The powered knee of a gait trainer has an angle sensor and a moving lever on its inner side, next to the user's own knee. A cover has to keep fingers and clothes out.

Measured from the knee axis and from the steel plate on which the cover stands:

- The sensor is 30 mm across and stands 28.2 mm high.
- Its lever reaches out to 43 mm and sweeps 130°. The end of a stop pin moves with it.
- The plate is a disc of 48 mm radius here. It has two M4 threads at 36 mm radius, 50° apart, outside the sweep.
- The sensor's lead, 3 mm thick, must get out. It leaves on opposite sides on the left and right legs.
- One design has to serve both legs.
- It must come off with a hex key, and have no sharp edge toward the user.

Loads are knocks and handling only. We need 200 a year.

Two hundred light covers a year don't pay for a mould, so the cap is sintered from PA12 and dyed. That also allows deep screw bosses inside a thin shell at no extra cost.

It is a round cup of 50 mm radius with 2.5 mm walls. Inside, 47.5 mm leaves 4.5 mm beyond the lever's tip. The height of 32.5 mm leaves about 1.8 mm over the sensor. The outer edge has a 9 mm radius, because it faces the user's knee.

Two 12 mm bosses stand on the plate over the threads, clear of the sweep. The screw heads sink deep into them and clamp only the last 4 mm, so short M4 screws do and nothing stands out.

A 6 mm hole goes through both side walls. The lead uses whichever side suits the leg, and one cap fits left and right.

The model, in FreeCAD:

```python
"""Knee cap. Pinch cover over the angle sensor, its lever and the stop pin. The knee axis is y; the plate lies at y = 0, and the cover rises from it toward -y"""

import math
import FreeCAD as App
import Part
from FreeCAD import Vector


def polar(radius, angle):
    return radius * math.cos(math.radians(angle)), radius * math.sin(math.radians(angle))


SKIN = 2.5  # wall of the plastic covers
STOP_R = 36
KNEE_CAP_R = 50
KNEE_CAP_H = 32.5
KNEE_CAP_SPREAD = 25
Y, Z = Vector(0, 1, 0), Vector(0, 0, 1)


def rounds(spots, d, start, end):
    """Cylinders along y at the spots (x, z)."""
    return [Part.makeCylinder(d / 2, end - start, Vector(x, start, z), Y) for x, z in spots]


def drum(radius, bottom, rounding):
    """A cylinder from y = bottom to the plate, with its bottom edge rounded."""
    body = Part.makeCylinder(radius, -bottom, Vector(0, bottom, 0), Y)
    rim = [e for e in body.Edges if abs(e.CenterOfMass.y - bottom) < 1e-4]
    return body.makeFillet(rounding, rim)


r, h = KNEE_CAP_R, KNEE_CAP_H
spots = [polar(STOP_R, s * KNEE_CAP_SPREAD) for s in (-1, 1)]

part = drum(r, -h, 9).cut(drum(r - SKIN, SKIN - h, 9 - SKIN))
part = part.multiFuse(rounds(spots, 12, 1 - h, 0)).removeSplitter()
for hole in rounds(spots, 4.5, -h, 0) + rounds(spots, 8.5, -h, -4):
    part = part.cut(hole)
part = part.cut(Part.makeCylinder(6 / 2, 2 * r, Vector(0, 7 - h, -r), Z))  # for the lead, on either leg

result = part.removeSplitter()
Part.show(result)
```
